On each side of a clamshell bucket, a flat 4 mm lever swings on a hinge. Its actuator, however, pulls well inboard of it. Design the piece that links the two; two a year.

Datum: the hinge axis at the lever's inner face; x toward the actuator's eye, z inboard.
- Hinge: a bronze sleeve, 9.96 mm across, with a flange at z = 36. Your piece turns on it together with the lever.
- Actuator: its eye is 14 mm wide, centred at x = 50.8, z = 22, on a 7.96 mm pin that comes through the lever. The rod is 14 mm thick, reaches 8 mm past the pin and turns about it, so its end can come 11 mm toward the hinge.

The actuator holds up to 1,000 N. The lever is thin and must not be twisted by it. Soil gets in, so leave some end play. The piece must stay with the lever when the pin is out.

The pull acts 24 mm from the lever's middle, so 1,000 N brings 24 N·m of twist that the lever cannot take. The hinge sleeve can, if the bore on it is long.

The fork is therefore a block 35.5 mm long on the sleeve, 0.5 short of its flange. The twist presses the bore's edges with 6 x 24,000 / (10 x 35.5²) = 11 MPa.

It is milled from 6061-T6: a link 20 mm wide with round ends, bored 10 at the hinge and 8 at the eye. A 15 mm slot takes the actuator's eye with 0.5 mm each side, and its throat lies 14 mm behind the pin, clear of the rod. The pin is held on both sides of the eye, by 14.5 mm of metal next to the lever and 6 mm inboard.

One M4 screw, sunk in a counterbore 13 mm from the hinge, keeps the fork on the lever. Sleeve and pin locate it. Chamfers lead both in.

The part in CadQuery (millimetres):

```python
"""Clam fork. x from the hinge to the eye, z inboard from the lever. It straddles the rod, and its long bore takes the twist to the hinge."""

import math
import cadquery as cq

THICK_PLATE = 6
CLEAR = {3: 3.4, 4: 4.5, 5: 5.5, 6: 6.6, 8: 9, 10: 11}
LEAD_IN = 0.8
EYE_D = 8
BUCKET_Y = 225
CLAM_EYE = (-50, 9)
CLAM_ACTUATOR_Y = 203
CLAM_BORE = 10
CLAM_FLOAT = 0.5
CLAM_FORK, FORK_THROAT, FORK_CORNER = 20, 14, 4.5  # inside each lever, from hinge to eye
FORK_SCREW, FORK_SEAT, FORK_COUNTERBORE = 13, 16, 8  # M4 that holds it on the lever
SHORT = dict(eye=EYE_D, lug=14, rod=14, gear=(15, 42), width=32, offset=35, motor=31, motor_end=143, tube=(22, 26), collar=8, cap=(144, 148),
             shut=160, stroke=50)

CRANK = math.hypot(*CLAM_EYE)
CLAM_GAP = SHORT["lug"] + 2 * CLAM_FLOAT  # for the actuator's eyes
CLAM_INSIDE = CLAM_ACTUATOR_Y - CLAM_GAP / 2 - THICK_PLATE  # from the bucket's middle to the fork's inboard face
FORK_LENGTH = BUCKET_Y - CLAM_INSIDE

throat = (
    cq.Workplane("XY")
    .box(2 * CLAM_FORK, 2 * CLAM_FORK, CLAM_GAP)
    .edges("|Y").fillet(FORK_CORNER)
    .translate((CRANK + CLAM_FORK - FORK_THROAT, 0, BUCKET_Y - CLAM_ACTUATOR_Y))
)
counterbore = (
    cq.Workplane("XY", origin=(FORK_SCREW, 0, FORK_SEAT))
    .circle(FORK_COUNTERBORE / 2)
    .extrude(FORK_LENGTH)
)

result = (
    cq.Workplane("XY")
    .moveTo(CRANK / 2, 0).slot2D(CRANK + CLAM_FORK, CLAM_FORK)
    .moveTo(0, 0).circle(CLAM_BORE / 2)
    .moveTo(CRANK, 0).circle(EYE_D / 2)
    .moveTo(FORK_SCREW, 0).circle(CLEAR[4] / 2)
    .extrude(FORK_LENGTH)
    .cut(throat)
    .cut(counterbore)
    .edges(cq.selectors.NearestToPointSelector((0, 0, FORK_LENGTH))).chamfer(LEAD_IN)
    .edges(cq.selectors.NearestToPointSelector((CRANK, 0, 0))).chamfer(LEAD_IN)
)
```
